- Closes the underside of a drone's motor pod, keeps grass and fingers off the gears and lets cooling air in.
- Datum: rotor axis, x outward along the arm, z up from the floor; mm.
- Pod foot: flat at z 11.7. Outline is a circle of radius 12.6 round the axis, drawn out to a flat end at x −17.8, 15.4 wide; its wall is 0.9.
- Holes for 1 mm thread-forming screws in the pod: x 13.2 and x −19.7.
- Above it, the rotor shaft and a 4.4 hub end at z 12.4; the gear, radius 10.7, starts at z 13.3 and turns at up to 5,500 rpm.
- Air goes on through five 4.6 holes on a radius of 7.9.
- With the arms folded, the next pod's outer screw stands 4.1 from this one's, centre to centre.
- 800,000 a year; every gram counts. Housing walls 0.9 or more.

This is a flat ABS plate, 0.95 mm thick, moulded with its gate in the middle of the underside. It follows the pod's outline and leaves 0.7 mm under the shaft and hub.

Air enters through a ring of six openings between radii of 2.8 and 9.4 mm, about 190 mm² in all. The five holes above add up to 83 mm², so the grille doesn't throttle them. Six spokes, 1.6 mm wide, carry the solid centre that covers the shaft's end.

The outer screw ear is 3.0 mm across. That leaves 1.1 mm to the ear of the next pod when the arms are folded; ears of 4.1 mm would touch.

A lip 0.8 mm high fits inside the pod's wall round the motor end, with 0.1 mm of play, and locates the plate before the screws go in.

The part in CadQuery (millimetres):

```python
"""Gear cover."""

import math
import cadquery as cq

WALL = 0.9
FINE_CLEAR_D = 1.2
FINE_BOSS_D = 2.6
POD_R, POD_END, POD_END_HALF, POD_CORNER = 12.6, -17.8, 7.7, 1.4
LID_Z = 10.75
POD_FOOT_Z = 11.7
NUB_X = 13.2
LUG_X = -19.7
LUG_D = 3.3
SPOKES, SPOKE_W, GRILLE_R = 6, 1.6, (2.8, 9.4)  # the grille for cooling air

PLATE_T = POD_FOOT_Z - LID_Z
LIP_H = 0.8


def polar(r, angle):
    return cq.Vector(r * math.cos(math.radians(angle)), r * math.sin(math.radians(angle)))


def block(x0, x1, width, z0, height):
    """A box from x0 to x1, centred on y = 0 and standing on z0."""
    return cq.Workplane("XY", origin=(x0, 0, z0)).box(x1 - x0, width, height, centered=(False, True, False))


def pod(z0, height, inset=0.0):
    """A circle round the rotor, drawn out to a flat end round the motor."""
    corner = cq.Vector(POD_END + POD_CORNER, POD_END_HALF - POD_CORNER * 0.75)
    r, big = POD_CORNER - inset, POD_R - inset
    touch = math.degrees(math.atan2(corner.y, corner.x) - math.acos((POD_R - POD_CORNER) / corner.Length))
    points = [polar(big, touch), corner + polar(r, touch), corner + polar(r, (touch + 180) / 2), corner + polar(r, 180)]
    upper = [(p.x, p.y) for p in points]
    lower = [(x, -y) for x, y in upper]
    return (
        cq.Workplane("XY", origin=(0, 0, z0))
        .moveTo(*lower[0])
        .threePointArc((big, 0), upper[0])
        .lineTo(*upper[1])
        .threePointArc(upper[2], upper[3])
        .lineTo(*lower[3])
        .threePointArc(lower[2], lower[1])
        .close()
        .extrude(height)
    )


nub = cq.Workplane("XY", origin=(NUB_X, 0, LID_Z)).circle((FINE_BOSS_D + 0.4) / 2).extrude(PLATE_T)
lug = block(LUG_X - LUG_D / 2, POD_END + 2, LUG_D, LID_Z, PLATE_T).edges("|Z").fillet(LUG_D / 2 - 0.1)
screws = (
    cq.Workplane("XY", origin=(0, 0, LID_Z))
    .pushPoints([(NUB_X, 0), (LUG_X, 0)])
    .circle(FINE_CLEAR_D / 2)
    .extrude(PLATE_T)
)
plate = pod(LID_Z, PLATE_T).union(nub).union(lug).cut(screws)

lip = (
    pod(POD_FOOT_Z, LIP_H, WALL + 0.1)
    .intersect(block(POD_END, POD_END + WALL + 4.5, 2 * POD_R, POD_FOOT_Z, LIP_H))
    .cut(block(POD_END + 2 * WALL + 0.2, 0, 2 * (POD_END_HALF - 1.6), POD_FOOT_Z, LIP_H))
)

grille = (
    cq.Sketch()
    .circle(GRILLE_R[1])
    .circle(GRILLE_R[0], mode="s")
    .parray(GRILLE_R[1] / 2, 0, 360, SPOKES)
    .rect(GRILLE_R[1] + 1, SPOKE_W, mode="s")
    .reset()
    .vertices()
    .fillet(0.6)
    .reset()
)
vents = cq.Workplane("XY", origin=(0, 0, LID_Z)).placeSketch(grille).extrude(PLATE_T)

result = plate.union(lip).cut(vents)
```
